Below each big dish of a satellite exhibit sits a cluster of dummy feeds. Design the support that holds one cluster to a flat vertical face.

The face has two 6.6 mm holes, 110 mm apart on a level line. Three cylinders, each 40 mm across, 85 long and 0.29 kg, with a 4 mm chamfer round the lower end, hang side by side at 58 mm pitch. A 0.1 kg horn with a 26 mm foot stands back to back with the middle one and points up toward the dish, 30° out from the vertical. The cylinders share that axis, so their lower ends lean back toward the face and must not touch it. All have M6 threads in their feet or take an M6 from below. It is in plain view, indoors. We build four clusters a year.

One folded strip gives both the wall flange and the sloping shelf. I use 2 mm 5052-H32, 164 mm wide, laser cut with all its holes, folded once and anodised gold.

The shelf slopes 30° down from level, so anything square to it points 30° off vertical, as asked. Three 6.6 mm holes at 58 mm pitch take the cylinders beneath, and the middle one also takes the horn above, on a common stud.

These holes lie 75 mm out along the shelf. There the cylinders' chamfered lower rims pass the wall by 7.6 mm; much closer in, they would touch. The shelf runs 100 mm, just past the cylinders' 20 mm radius.

The cluster weighs about 10 N. Even at 70 mm that is 0.7 N m, or 6 MPa at the fold. The flange's two holes sit 25 mm above the fold, clear of its radius.

The part in OpenSCAD (millimetres):

```openscad
// Feed bracket. x runs out from the wall's face, y up from the fold, and z along the fold from its middle.

$fn = 96;
eps = 0.01;

DECK_T = 2;
CLEAR_6 = 6.6;
FEED_TILT = 30;
FEED_W = 164;
FEED_PITCH = 58;
FEED_OUT = 75;
FEED_BOLTS = [55, 25];
FEED_LINE = [[1, 42], [1, 0], [1 + 100 * cos(FEED_TILT), -100 * sin(FEED_TILT)]];

function polar(r, angle) = r * [cos(angle), sin(angle)];

function arc(centre, r, from, to, steps = 16) =
    [for (i = [0 : steps]) centre + polar(r, from + (to - from) * i / steps)];

// The section of the folded strip: thickness t about its middle line, inner bend radius t.
module strip(line, t) {
    wall_side = [t / 2, 0];
    shelf_side = polar(t / 2, 90 - FEED_TILT);
    centre = line[1] + 1.5 * t * [1, tan(45 - FEED_TILT / 2)];
    polygon(concat(
        [line[0] + wall_side],
        arc(centre, t, 180, 270 - FEED_TILT),
        [line[2] + shelf_side, line[2] - shelf_side],
        arc(centre, 2 * t, 270 - FEED_TILT, 180),
        [line[0] - wall_side]
    ));
}

module fold(line, t, width) {
    linear_extrude(width, center = true)
        strip(line, t);
}

// On the feed bracket's shelf: y is normal to it, from the middle of its thickness.
module feed_seat(z) {
    translate([FEED_LINE[1][0], FEED_LINE[1][1], z])
        rotate([0, 0, -FEED_TILT])
            translate([FEED_OUT, 0, 0])
                children();
}

difference() {
    fold(FEED_LINE, DECK_T, FEED_W);
    for (k = [-1, 1])
        translate([-eps, FEED_BOLTS[1], k * FEED_BOLTS[0]])
            rotate([0, 90, 0])
                cylinder(d = CLEAR_6, h = DECK_T + 2 * eps);
    for (k = [-1, 0, 1])
        feed_seat(k * FEED_PITCH)
            rotate([90, 0, 0])
                cylinder(d = CLEAR_6, h = DECK_T + 2 * eps, center = true);
}
```
